A speed encoder has to be mounted behind the brake on the tail of an electric motor. This part joins the two.

Datum: the motor's axis.

- The brake's rear face is 128 mm across and flat, but for a recess in its middle, 80.6 mm across and 1.6 mm deep. Three M6 screws pass through it into the motor, on a 112 mm circle, at 90°, 210° and 330°. They should hold this part as well.
- The encoder has two ears, each 3 mm thick, with holes for M3 screws at 32 mm either side of the axis, at 0° and 180°. The screws are M3 x 6.
- The encoder's hub, 20 mm across, turns in the middle at 3000 rpm and may reach into this part.
- The M3 screws are driven from the encoder's side once the plate is in place. Their tips must not stand out toward the brake.
- Closed, dry hull with vibration.
- 120 a year.

No nut can be reached between plate and brake, so the M3 threads have to be in the plate itself. That sets its thickness. At 3 mm it holds six turns of thread, and a 6 mm screw through a 3 mm ear ends flush with the far face.

S235 takes such small threads well, and zinc plating keeps it from rusting. The load is only the encoder's own weight and a little drag, so strength decides nothing.

The plate is a full disc of 128 mm, the same as the brake. Its three 6.6 mm holes lie near the rim with 4.7 mm of metal outside them, and the brake's own screws clamp it without extra fasteners. The 24 mm hole in the middle clears the turning hub by 2 mm all round.

A laser cuts the outline and holes; only the two threads are a second step.

CAD program (OpenSCAD, mm):

```openscad
// Encoder plate.

$fn = 192;

CLEAR_M6 = 6.6;  // ISO 273 clearance hole
BRAKE_D = 128;
BRAKE_PCD = 112;
ENCODER_HUB = 20;
ENCODER_PITCH = 64;
ENCODER_PLATE_T = 3;

eps = 0.01;


module ring(diameter, count, start = 0) {
    for (k = [0 : count - 1])
        rotate([0, 0, start + 360 * k / count])
            translate([diameter / 2, 0, 0])
                children();
}


module hole(diameter) {
    translate([0, 0, -eps])
        cylinder(h = ENCODER_PLATE_T + 2 * eps, d = diameter);
}


module plate() {
    difference() {
        cylinder(h = ENCODER_PLATE_T, d = BRAKE_D);
        hole(ENCODER_HUB + 4);
        ring(BRAKE_PCD, 3, 90) hole(CLEAR_M6);
        ring(ENCODER_PITCH, 2) hole(3);  // tapped M3
    }
}


plate();
```
